- Seals three wooden reed blocks to a flat board in an accordion, so that air reaches each reed only through its own hole.
- Datum: the board's centre, y across and z along. The board's free area is 166 x 280 mm.
- The block soles are 26 mm wide and 279 mm long, centred at y = 28, −12 and −52.
- Board and soles have matching 9 mm air holes in pairs, 6.5 mm to each side of a block's centre line, at 19 mm pitch along z. There are 10 pairs centred on z = 3.17, 11 on z = 0 and 10 on z = −3.17, in the same order.
- Four 3 mm screws at y = −32 and 8, z = ±133.5, pull bars down on the blocks' ends only.
- Pressure or suction is up to 1.3 kPa.
- A tuner lifts the blocks off and refits them.
- 3,000 a year.

The blocks are pressed only at their ends, so the seal must be soft enough to close small gaps along 279 mm of wood. It must also recover after the blocks have been off. Leather 1 mm thick does both.

One sheet serves all three blocks. It lies in one position, set by the four screw holes, instead of three loose strips that could creep over the air holes. It measures 110 x 279 mm, which is 2 mm beyond the outer soles on each side.

The 62 air holes are 9 mm, the same as in the wood. That leaves 4 mm of leather between the holes of a pair. The narrowest seal is the 2 mm between a hole and the edge of its sole, so the blocks must sit true.

The screw holes are 3.2 mm. A steel-rule die cuts the outline and every hole in one stroke, which keeps their spacing.

The model, in OpenSCAD:

```openscad
// Treble seal. Soft leather on the board, under the blocks' soles. The board's centre is at y = z = 0, and its face under the leather at x = 38.

$fn = 96;

HEIGHT = 304;
WALL = 12;
END = 25;
TOP = HEIGHT / 2;
IN_Z = TOP - WALL;
LEDGE_Z = TOP - END;
CLEAR = 3.2;
SCREW_Z = (IN_Z + LEDGE_Z) / 2; // the middle of the ledges at top and bottom
TREBLE_BOARD = 38;
PITCH = 19;
ROW_KEYS = [10, 11, 10];
ROW_SHIFT = [PITCH / 6, 0, -PITCH / 6];
ROW_Y = [28, -12, -52];
TONE_D = 9;
BLOCK = 26;
PORT_Y = 6.5;
SEAL = 1;
CLEAT_WIDE = 12;
CORNER_R = 2;

function spaced(count, pitch) = [for (k = [0 : count - 1]) (k - (count - 1) / 2) * pitch];

function between(rows) = [for (i = [0 : len(rows) - 2]) (rows[i] + rows[i + 1]) / 2];

LEVERS = [for (row = [0 : 2]) for (z = spaced(ROW_KEYS[row], PITCH)) [row, z + ROW_SHIFT[row]]];

tone_holes = [for (lever = LEVERS) for (side = [1, -1]) [ROW_Y[lever[0]] - side * PORT_Y, lever[1]]];
cleat_screws = [for (z = [-SCREW_Z, SCREW_Z]) for (y = between(ROW_Y)) [y, z]];

module outline() {
    translate([(min(ROW_Y) + max(ROW_Y)) / 2, 0])
        offset(r = CORNER_R)
            offset(delta = -CORNER_R)
                square([max(ROW_Y) - min(ROW_Y) + BLOCK + 4, 2 * SCREW_Z + CLEAT_WIDE], center = true);
}

module holes(points, d) {
    for (p = points)
        translate(p)
            circle(d = d);
}

translate([TREBLE_BOARD - SEAL, 0, 0])
    rotate([90, 0, 90])
        linear_extrude(height = SEAL)
            difference() {
                outline();
                holes(tone_holes, TONE_D);
                holes(cleat_screws, CLEAR);
            }
```
